A robot's elbow runs on a reducer at one side and an 80 × 100 × 10 mm ball bearing at the other; this piece holds the bearing's inner ring from the arm's cheek, and goes in last. Datum: the cheek's outer seat face on the elbow axis. The cheek has an 84 mm bore, a 102 mm recess round the face, and six M4 threads on a 92 mm circle. The bearing, already in the elbow, lies 11 to 21 mm inward. Its position is set by the elbow, not by the cheek, and must not be forced. Leads and a motor's tail, 65.4 mm over all, turn inside, with a 2 mm plastic lining round them. Side load is about 1.1 kN. Quantity: 40 a year.

The reducer and the bearing already fix the axis, so a carrier that fitted the cheek closely as well would strain them. It is therefore centred by the bearing alone: the journal is 0.02 mm under 80 mm, while the part in the 84 mm bore has 0.5 mm of play. Once it is in, six M4 screws clamp its flange. At roughly 4 kN each, friction holds about 3.6 kN against the 1.1 kN side load.

The journal is 10.5 mm long for a 10 mm bearing, so its shoulder does not press on the ring.

The bore is 72 mm, which leaves room for the lining and what turns in it, and a 4 mm wall under the bearing. The flange is 100 mm across and 5 mm thick.

Everything is round, so it is turned from 6061-T6 tube, with journal and pilot in one chucking, then drilled.

The part in CadQuery (millimetres):

```python
"""Elbow carrier."""

import cadquery as cq

CLEARANCE = {2.5: 2.9, 3: 3.4, 4: 4.5, 5: 5.5, 6: 6.6, 8: 9, 10: 11}
TIGHT = 0.02  # on a bearing's journal
FLOAT = 0.5  # round a bearing carrier's pilot, and between its shoulder and the bearing
LEAD = 0.5  # lead-in chamfer
BEARING_D, BEARING_WIDTH = 80, 10
FLANGE, PILOT, PCD, BORE = 100, 84, 92, 72  # flange, pilot, bolt circle, bore
CARRIER_FLANGE = 5
CARRIER_SCREWS = 6
CHEEK_FLOOR = 70
A3_BEARING_Y = 49
CARRIER_REACH = CHEEK_FLOOR - A3_BEARING_Y

flange = (
    cq.Workplane("XY")
    .circle(FLANGE / 2)
    .extrude(CARRIER_FLANGE)
    .edges("%CIRCLE")
    .chamfer(LEAD)
)
pilot = (
    cq.Workplane("XY")
    .circle((PILOT - FLOAT) / 2)
    .extrude(BEARING_WIDTH + FLOAT - CARRIER_REACH)
    .faces("<Z")
    .edges()
    .chamfer(LEAD)
)
journal = (
    cq.Workplane("XY")
    .circle((BEARING_D - TIGHT) / 2)
    .extrude(-CARRIER_REACH)
    .faces("<Z")
    .edges()
    .chamfer(LEAD)
)

result = (
    flange.union(pilot)
    .union(journal)
    .faces(">Z")
    .workplane(origin=(0, 0, 0))
    .hole(BORE)
    .edges(cq.selectors.RadiusNthSelector(0))
    .chamfer(LEAD)
    .faces(">Z")
    .workplane(origin=(0, 0, 0))
    .polarArray(PCD / 2, 0, 360, CARRIER_SCREWS)
    .hole(CLEARANCE[4])
)
```
